- Joins three cable lugs in an electrical box; one bar serves earth, an identical one neutral. 40,000 a year.
- Lugs: M6, for 16 mm² cable, 63 A, under washers 14 mm across.
- Datum: the centre of the first fixing, on the bar's long axis.
- Fixings at 0 and 66 mm: 3.5 mm thread-forming screws into plastic seats. On the earth bar, the first is an M4 screw into the steel rail below.
- M6 nuts lie in plastic seats under the bar, at 16, 33 and 50 mm.
- Bar underside flat on all seats.
- Joints must stay good for years without cleaning.

The seats fix the hole pattern, which leaves section and outline. A flat bar 20 mm wide and 2 mm thick covers the 14 mm washers with 3 mm to spare on each side. Its weakest section is at an M6 hole: (20 − 6.4) × 2 = 27 mm², or 2.3 A/mm² at 63 A.

The fixing holes are 4.3 mm, so that either screw fits and one bar serves both places. The lug holes are 6.4 mm. The ends run 6 mm past the fixings, which makes the bar 78 mm long, with 2 mm corners.

ETP copper conducts best for its size, and nothing here has to spring. Holes and outline are cut in one stroke of a compound die, so they keep their places to each other. The bars are then tumbled to remove burrs that would lift a lug, and silvered so that the joints do not tarnish into resistance.

The model, in CadQuery:

```python
"""Terminal bar."""

import cadquery as cq

CLEAR = 4
BAR_T = 2
BAR_W = 20
BAR_END = 6
BAR_FIX = (0, -66)
BAR_WAYS = (-16, -33, -50)
LUG_HOLE = 6.4

BAR_OUTLINE = (BAR_FIX[1] - BAR_END, BAR_END, -BAR_W / 2, BAR_W / 2)

x0, x1, y0, y1 = BAR_OUTLINE

result = (
    cq.Workplane("XY", origin=((x0 + x1) / 2, (y0 + y1) / 2, 0))
    .rect(x1 - x0, y1 - y0)
    .extrude(BAR_T)
    .edges("|Z")
    .fillet(2)
    .copyWorkplane(cq.Workplane("XY"))
    .pushPoints([(x, 0) for x in BAR_FIX])
    .circle((CLEAR + 0.3) / 2)
    .cutBlind(BAR_T)
    .copyWorkplane(cq.Workplane("XY"))
    .pushPoints([(x, 0) for x in BAR_WAYS])
    .circle(LUG_HOLE / 2)
    .cutBlind(BAR_T)
)
```
